- Job: brace the upright back plate of a press manipulator's stand against its base plate. Two per stand, 120 a year.
- Datum: the stand's centreline, the back plate's rear face and the base plate's top.
- Back plate: 380 mm wide, 385 mm high. The base plate runs 195 mm behind it.
- Keep clear: connector boxes on the back plate, out to 80 mm from the centreline; floor-anchor holes of 18 mm at 60 mm sideways, 140 mm back; M24 levelling nuts (36 across flats) at 160 mm sideways, 165 mm back, which need a spanner.
- Load: someone pushes the control panel with 200 N, 1,212 mm above the base plate. That is 242 N m on the pair.
- Oil mist; both plates are mild steel.

Each brace takes 121 N m. A flat plate standing front to back carries that in its own plane, so I cut it from 15 mm S235 by laser, which also suits the weld.

I use the full 195 mm of depth and 385 mm of height. Stress at the foot is 121,000 / (15 × 195² / 6) = 1.3 MPa, so strength doesn't set the size.

The brace stands between 88 and 103 mm from the centreline. That leaves 8 mm to the connector boxes and 36 mm to the levelling nut's corners for a spanner.

The upper rear corner is cut off at 60 mm. The inner lower corner stays square, so the bead between back plate and base plate has to stop at each side of the brace. Both outlines are broken 0.3 mm for hands and paint.

The model, in CadQuery:

```python
"""Gusset, drawn lying flat: x runs to the rear from the back plate, y up from the base plate, and z through the thickness from one face, not from the stand's centreline."""

import cadquery as cq

BASE_D = 450
BASE_TOP = 205
STAND_TOP, BACK_T = 590, 20
GUSSET_T = 15
GUSSET_CUT = 60
COLUMN_T = 20
COLUMN_REAR = COLUMN_T / 2
STAND_REAR = COLUMN_REAR + BACK_T
EDGE_BREAK = 0.3  # on the cut edges that a hand meets


def rims(part):
    """The edges of a plate's two faces."""
    return part.faces("|Z").edges()


def gusset_blank():
    w, h = BASE_D / 2 - STAND_REAR, STAND_TOP - BASE_TOP
    return (
        cq.Workplane("XY")
        .polyline([(0, 0), (w, 0), (w, h - GUSSET_CUT), (w - GUSSET_CUT, h), (0, h)])
        .close()
    )


gusset = gusset_blank().extrude(GUSSET_T)
gusset = rims(gusset).chamfer(EDGE_BREAK)

result = gusset
```
